The middle body of a small servo motor, 20,000 a year. It joins two end pieces, holds the wound stator and carries off its heat. Lengths count from its front end.

- End pieces meet it at 0 and 82.5 mm. Their spigots are 5 mm long, 48.97 mm across in front and 49.97 mm behind; each has an O-ring that stands 0.3 mm proud of its bore before fitting.
- Stator: steel, 50.06 mm across, from 19.0 to 63.1 mm, put in from the rear. It must stay tight with the body at 110 °C, and be clocked within 0.2° by a groove along its underside, 2.6 mm wide with its floor 23.9 mm from the axis.
- Four M4 tie screws run right through on a 57 mm circle, 14° clockwise from the diagonals as seen from the front, 2.2 kN each.
- On the diagonals, on a 63 mm circle, M5 socket heads 8.5 mm across need room in front and a key's way from behind.
- Outside within 58 mm square; hosed with water.

The section is the same from end to end and heat has to get out, so I extrude it in 6063-T6, saw it and bore it. Corner channels clear the M5 heads by about 0.2 mm and leave 2.0 mm of wall; the flats have 4 mm.

The stator's bore is 50 mm, for 0.06 mm of shrink. At 110 °C aluminium outgrows steel by about 0.05 mm, which leaves 0.01 mm of grip at nominal sizes. Even an H6 bore, up to 0.016 mm over, could lose that, so the bore's tolerance lies below nominal, 49.984 to 50.000 mm, and the stator must not measure under 50.06 mm. Heated to 150 °C, the bore gives some 0.08 to 0.09 mm of play to drop the stator in. In front the bore narrows to 49 mm. That makes the stator's shoulder, with a small relief in its corner so that the stack seats fully.

A reamed hole at 59.1 mm takes a 2.5 mm pin, which stands 1 mm into the bore. The stator finds it 40 mm before it is home, while the housing is still hot. Both mouths open by 0.5 mm a side over 1 mm, to lead in the O-rings.

The 4.3 mm tie holes are drilled from both ends, since only 0.9 mm is left between hole and channel.

The part in CadQuery (millimetres):

```python
"""Housing. Its axis is z, which runs rearward, with y up; its front end lies at z = 6.5, so stations here are 6.5 more than lengths from that end."""

import math
import cadquery as cq

SIDE = 58
HALF = SIDE / 2
FLANGE_T = 6.5
HOUSING_END = 89
EDGE_R = 1.2
HOUSING_CHANNEL = (17.4, 18.1, 4.2)  # half the flat, the channel's root, its radius; clears the 8.5 head of an ISO 4762 M5
LEAD_IN = 0.5
TIE_PCD, TIE_ANGLE = 57, 59
TIE_HOLE = 4.3
FRONT_BORE, STATOR_BORE = 49, 50
SHOULDER_RELIEF = (1, 0.15)  # width and depth, so that the stack seats past the tool's nose radius
SHEET_T, SHEETS = 0.35, 126  # the die adds or drops sheets to hold each pack's height within 0.2
STACK = SHEET_T * SHEETS
STACK_FRONT = 25.5
STACK_END = STACK_FRONT + STACK
STATOR_PIN_D, STATOR_PIN_L, STATOR_PIN_Z = 2.5, 5, STACK_END - 4  # ISO 2338, in the housing's underside: it clocks the stator within 0.2 degrees
STATOR_PIN_HOLE = STATOR_PIN_D - 0.02


def polar(radius, degrees):
    return radius * math.cos(math.radians(degrees)), radius * math.sin(math.radians(degrees))


def four(pcd, degrees):
    return [polar(pcd / 2, degrees + 90 * k) for k in range(4)]


def level(z):
    return cq.Workplane("XY", origin=(0, 0, z))


TIES = four(TIE_PCD, TIE_ANGLE)


def body(channel, length):
    """The body: a square with a flared channel along each corner."""
    flat, root, root_r = channel
    quarter = [(HALF, flat), (root, root), (flat, HALF)]
    points = []
    for _ in range(4):
        points += quarter
        quarter = [(-y, x) for x, y in quarter]
    return (
        level(FLANGE_T)
        .polyline(points)
        .close()
        .extrude(length)
        .edges("|Z")
        .filter(lambda e: abs(abs(e.Center().x) - abs(e.Center().y)) < 0.01)
        .fillet(root_r)
        .edges("|Z")
        .filter(lambda e: max(abs(e.Center().x), abs(e.Center().y)) > HALF - 0.01)
        .fillet(EDGE_R)
    )


def housing_bore():
    """From the rear: the stator's seat, its shoulder, and the flange's seat; both mouths lead an O-ring in at 27 degrees."""
    rear, front = STATOR_BORE / 2, FRONT_BORE / 2
    return [(rear + LEAD_IN, HOUSING_END), (rear, HOUSING_END - 2 * LEAD_IN), (rear, STACK_FRONT), (front, STACK_FRONT), (front, FLANGE_T + 2 * LEAD_IN), (front + LEAD_IN, FLANGE_T)]


ties = level(FLANGE_T).pushPoints(TIES).circle(TIE_HOLE / 2).extrude(HOUSING_END - FLANGE_T)
bore = (
    cq.Workplane("XZ")
    .polyline([(0, HOUSING_END), *housing_bore(), (0, FLANGE_T)])
    .close()
    .revolve(360, (0, 0, 0), (0, 1, 0))
)
relief = level(STACK_FRONT).circle(STATOR_BORE / 2 + SHOULDER_RELIEF[1]).extrude(SHOULDER_RELIEF[0])
stator_pin = (
    cq.Workplane("XZ", origin=(0, -HALF, STATOR_PIN_Z))
    .circle(STATOR_PIN_HOLE / 2)
    .extrude(-STATOR_PIN_L)
)

housing = (
    body(HOUSING_CHANNEL, HOUSING_END - FLANGE_T)
    .cut(ties)
    .cut(bore)
    .cut(relief)
    .cut(stator_pin)
)

result = housing
```
